Two taper roller bearings sit back to back on a 25 mm shaft. Their cones' facing ends, each 33 mm in outside diameter, stand nominally 11.5 mm apart. Something has to hold them at that distance while an M20 × 1 nut, tightened to 100 Nm, clamps the stack with about 25 kN. The distance decides the bearings' preload, and it differs by some hundredths from one pair to the next. The housing's fixed land round this gap has a 44 mm bore. Everything runs in gear oil. 2,000 a year.

A plain ring does this, provided its length can be matched to each pair of bearings. I part it from C45 tube, face it, and grind one end to the length that the measured pair asks for, nominally 11.5 mm.

The bore is 25.2 mm, so the ring slides over the shaft and takes no part in centring. The outside is 31 mm: inside the cones' 33 mm ends, and 6.5 mm clear of the fixed land.

With 0.3 mm edge breaks the end faces keep about 200 mm², so 25 kN presses them with some 123 MPa, which C45 carries without yielding. The ring shortens by about 0.005 mm under that load, so the preload is checked with the nut tight.

The part in FreeCAD (millimetres):

```python
"""Bearing spacer."""

import FreeCAD as App
import Part
from FreeCAD import Vector

TAPER_BEARING = (25, 52, 16.25)
TAPER_CONE = 15
SHIM = 0.5  # shims behind the first cone, outside the spacer's gap; they cancel out of its length
PINION_BACK = 54.5
SPACER_D = 31
SPACER_L = 9
INNER_CONE = PINION_BACK + SHIM
OUTER_CONE = INNER_CONE + 2 * TAPER_BEARING[2] + SPACER_L


def chamfered(corners):
    """(diameter, z) or (diameter, z, chamfer) corners as a list of points on the XZ plane."""
    flat = [Vector(c[0] / 2, 0, c[1]) for c in corners]
    points = []
    for i, (corner, p) in enumerate(zip(corners, flat)):
        near = (flat[i - 1], flat[(i + 1) % len(flat)])
        points += [p + (q - p).normalize() * corner[2] for q in near] if len(corner) > 2 else [p]
    return points


def half_section(corners):
    points = chamfered(corners)
    return Part.Face(Part.makePolygon(points + points[:1]))


SPACER_BORE, SPACER_EDGE = TAPER_BEARING[0] + 0.2, 0.3
SPACER_LENGTH = OUTER_CONE - INNER_CONE - 2 * TAPER_CONE

section = half_section([(d, z, SPACER_EDGE) for d, z in ((SPACER_BORE, 0), (SPACER_D, 0), (SPACER_D, SPACER_LENGTH), (SPACER_BORE, SPACER_LENGTH))])
spacer = section.revolve(Vector(0, 0, 0), Vector(0, 0, 1), 360)

result = spacer
Part.show(result)
```
